Please design the moving contact of a blower switch. It bridges two opposite contacts on a circuit board and carries 20 A at 12 V, for 30,000 changes of speed.

All positions are from the switch's axis. Ten fixed contacts stand on a 14 mm radius, five a side, 30 degrees apart. Each is a silvered brass head, 6 mm across and 1 mm high, with its edge rounded to 0.5 mm. The motor must not cut out between neighbours.

A plastic key, 11 x 9 mm with corners of 2 mm radius, turns the part. Two coil springs, 3.6 mm across, press it towards the board with 4.5 N each, 9 mm either side of the axis along the line through the two contacts. They must carry no current.

From the heads to the rotor's flange there are 2.5 mm. The part may sweep a radius of 21 mm. It slides in contact grease, up to 70 °C. One goes into each of 150,000 panels a year.

Current and wear set the choices. I use 0.8 mm copper, blanked in a progressive die and silver plated. The thinnest place is beside the key's hole, with two bars 2.9 mm wide: 2 x 2.9 x 0.8 = 4.6 mm², or 4.3 A/mm². Copper keeps that cool, and the flat bridge is stiff enough to pass the springs' force out to its ends.

Two shoes are embossed 0.6 mm high at 14 mm radius. They are ramped at 45 degrees all round and their edges are rounded, so no cut edge scrapes the silver. Their flats are 4.7 mm long in the direction of travel. The flats of neighbouring heads are 7.25 - 5 = 2.25 mm apart, so a shoe touches the next before it leaves the last.

The hole is 11.2 x 9.2 mm. It is free to slide along the key, so both shoes settle on their contacts, and being oblong it fits only lengthwise. With its shoes the part is 1.4 mm high, which leaves 1.1 mm to the flange.

The part in OpenSCAD (millimetres):

```openscad
// Wiper.

$fn = 96;

WALL = 2;
PLAY = 0.2;
ROTOR_KEY = [11, 9];
STUD_RING = 14;
WIPER_T = 0.8;
SHOE = [2.4, 5]; // a shoe is longer than the gap between two contacts
SHOE_H = 0.6;
WIPER_OUTLINE = [
    for (side = [1, -1], p = [[7, -7.5], [18, -4.8], [18, 4.8], [7, 7.5]]) side * p
];
eps = 0.01;

module rounded(r) {
    offset(r = r) offset(delta = -r) children();
}

module key() {
    rounded(1.5)
        square([ROTOR_KEY[0] + PLAY, ROTOR_KEY[1] + PLAY], center = true);
}

// half section of a shoe's round end, its top edge filleted by r
module shoe_profile(r) {
    top = SHOE[0] / 2;
    foot = top + SHOE_H;
    arc_x = top - r * tan(22.5);
    edge = r > 0
        ? [for (i = [0:12]) let (a = 45 + i * 45 / 12)
            [arc_x + r * cos(a), SHOE_H - r + r * sin(a)]]
        : [[top, SHOE_H]];
    polygon(concat([[0, -eps], [foot, -eps], [foot, 0]], edge, [[0, SHOE_H]]));
}

// two embossed shoes, ramped all round
module shoes(r = 0) {
    for (x = [-STUD_RING, STUD_RING])
        translate([x, 0, 0])
            hull()
                for (side = [-1, 1])
                    translate([0, side * (SHOE[1] - SHOE[0]) / 2, 0])
                        rotate_extrude() shoe_profile(r);
}

module wiper() {
    difference() {
        union() {
            linear_extrude(WIPER_T)
                difference() {
                    rounded(WALL) polygon(WIPER_OUTLINE);
                    key();
                }
            translate([0, 0, WIPER_T]) shoes(r = WIPER_T / 2);
        }
        shoes();
    }
}

wiper();
```
